- Bottom of a welded hydraulic oil tank, which also carries the tank on rubber buffers.
- Datum: the machine's turning axis; x forward, y left.
- The tank's walls stand on it. Outside they measure x = -290 to 200 and y = -358 to -176.
- Four buffers of 50 mm diameter with M10 threads stand under it at (-315, -335), (-315, -235), (226, -300) and (223, -197). Their screws go in from above, beside the tank.
- Full, the tank weighs about 50 kg, so each buffer carries some 125 N standing still. Crushing shakes it.
- A drain plug, M20, sits in a socket welded underneath at (140, -310), over an opening in the deck.
- Hydraulic oil inside, dust and water outside; it must stay tight.
- One for each machine, 150 a year.

The feet lie outside the walls, so I let the floor itself reach out to them. One flat piece of 5 mm S355, laser cut, replaces a floor and four brackets, and no bracket weld can crack and leak.

The main field is 500 x 192 mm, 5 mm larger than the tank on every side. That ledge takes the outside weld all round.

Each foot is a tongue 40 mm wide with a round end and an 11 mm hole for the M10 screw. The hole's centre lies at most 26 mm from the wall. 125 N on that lever bends it with about 20 MPa, so there is plenty left for shaking. A 3 mm floor would see nearly three times as much at the same place.

The drain hole is 22 mm, so the M20 plug passes the plate freely and its thread stays in the socket below.

The part in FreeCAD (millimetres):

```python
"""Tank floor."""

import math
import FreeCAD as App
import Part
from FreeCAD import Vector

POST_T = 5
TANK = dict(x0=-290, x1=200, y0=-358, y1=-176, feet=[(-315, -335), (-315, -235), (226, -300), (223, -197)])  # 24 l of oil at the sight glass
DRAIN_PLUG_AT = (140, -310)


def block(x0, x1, y0, y1, z0, z1):
    return Part.makeBox(x1 - x0, y1 - y0, z1 - z0, Vector(x0, y0, z0))


def holes(d, z0, z1, points):
    return [Part.makeCylinder(d / 2, z1 - z0, Vector(x, y, z0)) for x, y in points]


def mounting_tabs(feet):
    tabs = []
    for x, y in feet:
        low, high = Vector(x, y - 20, 0), Vector(x, y + 20, 0)
        end = Part.Arc(low, Vector(x + math.copysign(20, x), y, 0), high).toShape()
        sides = Part.makePolygon([high, Vector(x / 2, y + 20, 0), Vector(x / 2, y - 20, 0), low])
        tabs.append(Part.Face(Part.Wire([end] + sides.Edges)).extrude(Vector(0, 0, POST_T)))
    return tabs


floor = block(TANK["x0"] - 5, TANK["x1"] + 5, TANK["y0"] - 5, TANK["y1"] + 5, 0, POST_T)
floor = floor.multiFuse(mounting_tabs(TANK["feet"])).removeSplitter()
floor = floor.cut(holes(11, 0, POST_T, TANK["feet"]) + holes(22, 0, POST_T, [DRAIN_PLUG_AT]))

result = floor
Part.show(result)
```
